This plate closes the top of a breaker's gas tank. It is opened only in a workshop.

- Datum: the tank's centre, x along the longer side.
- It covers a gasket 470 × 460 mm with 8 mm corners. The gasket seals in a band 9 mm wide round the tank's opening of 420 × 410 mm, inside the studs.
- Twelve M8 studs pass through it at (±225, ±220), (±225, ±74) and (±74, ±220). They may stand 0.7 mm out of place. Collars on them, 13 mm in diameter and 4.5 mm high, stop the plate and set the gasket's squeeze.
- Strips 24 mm wide, centred on the stud rows, press on its edges.
- Two stainless 304 angles, 416 mm long, stiffen it from below. They run along x, their webs' outer faces at y = ±74.
- Two lifting points sit on top at x = ±130, y = 0.
- The tank is evacuated before filling, which puts 1 bar on the plate from outside; in a fault, 0.8 bar pushes from inside.
- It lies in rain and frost. Yearly need: 1,500.

Evacuation loads this plate hardest. The two angles divide it, so that no strip spans more than 148 mm. Taken as a simple beam, 3.04 mm sheet then sees 0.1 MPa × 148² / 8 / (3.04² / 6) = 178 MPa, below the roughly 210 MPa at which 304 yields. The angles therefore allow a plain flat sheet.

It is cut by laser from stainless 304, the steel of the angles that are welded to it, and one that stands rain. The outline is the gasket's, 470 × 460 mm with 8 mm corners, so the edge lies 10 mm outside the stud rows.

The twelve holes are 9.5 mm. That gives an M8 stud 0.75 mm of play all round for its scatter, and still leaves the 13 mm collar a ring to stop the plate on. No hole lies inside the gasket's sealing line: the lifting points are welded on top, so they open no path for gas.

The model, in CadQuery:

```python
"""Lid."""

import cadquery as cq

GA11 = 3.04
STUD_HOLE = {5: 6, 6: 7.5, 8: 9.5}  # with room for a weld stud's scatter
TANK_W = 470
TANK_D = 460
TANK_R = 8
LID_STUD_X, LID_STUD_Y, LID_STUD_MID = 225, 220, 74


def corners(w, h):
    return [(s * w / 2, t * h / 2) for s in (-1, 1) for t in (-1, 1)]


LID_CORNERS = corners(2 * LID_STUD_X, 2 * LID_STUD_Y)
LID_MIDDLES = corners(2 * LID_STUD_X, 2 * LID_STUD_MID) + corners(2 * LID_STUD_MID, 2 * LID_STUD_Y)

result = (
    cq.Workplane("XY")
    .rect(TANK_W, TANK_D)
    .extrude(GA11)
    .edges("|Z")
    .fillet(TANK_R)
    .faces(">Z")
    .workplane(origin=(0, 0, GA11))
    .pushPoints(LID_CORNERS + LID_MIDDLES)
    .hole(STUD_HOLE[8])
)
```
